Please design the outer wall and roof of the oil reservoir on a hand-pumped jack. It stands round an upright 62 mm cylinder. Heights count from the flat seat in the jack's base, which lies in a recess 86.4 mm across and 4 mm deep. A rubber gasket, 79 mm inside and 86 outside, lies on that seat. From above, a nut's 68 mm skirt enters the reservoir. The nut's 74 mm flange stops 142 mm above the seat and bears on a second gasket, 68 × 74 mm. Both gaskets are 3 mm thick and seal when squeezed to 2.25.

A full stroke draws 245 cm³ of oil, plus up to 16 for seepage, and must leave a 5 mm high strainer on the seat covered. The filler plug is rubber, for an 8 mm side hole in sheet up to 1.8 mm. Pump parts stand 46 mm from the axis. There is no pressure inside, but garages are damp. We need 4,000 a year.

The reservoir has to seal at both ends and hold oil for a full stroke. A cup drawn from DC01 sheet makes wall and roof in one piece, so the gaskets are the only end joints. The blank is about 230 mm across, 2.7 times the 86 mm cup. A first draw manages about 2 and each redraw about 1.3, so it takes three, with an anneal between.

The nut's stop fixes the height: 142 − 2 × 2.25 = 137.5 mm. The edge is trimmed, because an error there changes the gaskets' squeeze.

The wall is 1.52 mm, which suits the plug. The filler hole sits 124 mm above the cup's lower edge, so oil stands to 120: π/4 × (83² − 62²) × 120 = 287 cm³, and a little more inside the lower gasket. After a stroke and seepage about 13 mm is left over the seat.

The roof's 68.4 mm hole clears the skirt by 0.2 mm all round. The shoulder radius is 7 mm, which leaves a 72 mm flat under the 74 mm gasket; a larger one would narrow the seal. Paint protects the outside.

The model, in build123d:

```python
"""Shell. Heights count from its lower edge, which stands 2.25 above the base's seat on the squeezed gasket."""

from build123d import *

SHELL_D, SHELL_H, SHELL_T, SHELL_R, SHELL_HOLE = 86, 137.5, 1.52, 7, 68.4
FILLER_D, FILLER_Z = 8, 124  # 0.29 litre stands below it, and the stroke takes 0.25
CUT = Mode.SUBTRACT
UP = (Align.CENTER, Align.CENTER, Align.MIN)


def rod(d, z0, z1, mode=Mode.ADD):
    with Locations((0, 0, z0)):
        Cylinder(d / 2, z1 - z0, align=UP, mode=mode)


def shell_form(inset, length):
    """The drawn cup's outside, or its inside one wall further in."""
    with BuildPart() as form:
        rod(SHELL_D - 2 * inset, SHELL_H - length, SHELL_H - inset)
        fillet(form.edges().sort_by(Axis.Z)[-1], SHELL_R - inset)
    return form.part


with BuildPart() as shell:
    add(shell_form(0, SHELL_H))
    add(shell_form(SHELL_T, SHELL_H), mode=CUT)
    Hole(SHELL_HOLE / 2)
    with Locations(Location((0, SHELL_D / 2, FILLER_Z), (90, 0, 0))):
        Hole(FILLER_D / 2, 2 * SHELL_T)

result = shell.part
```
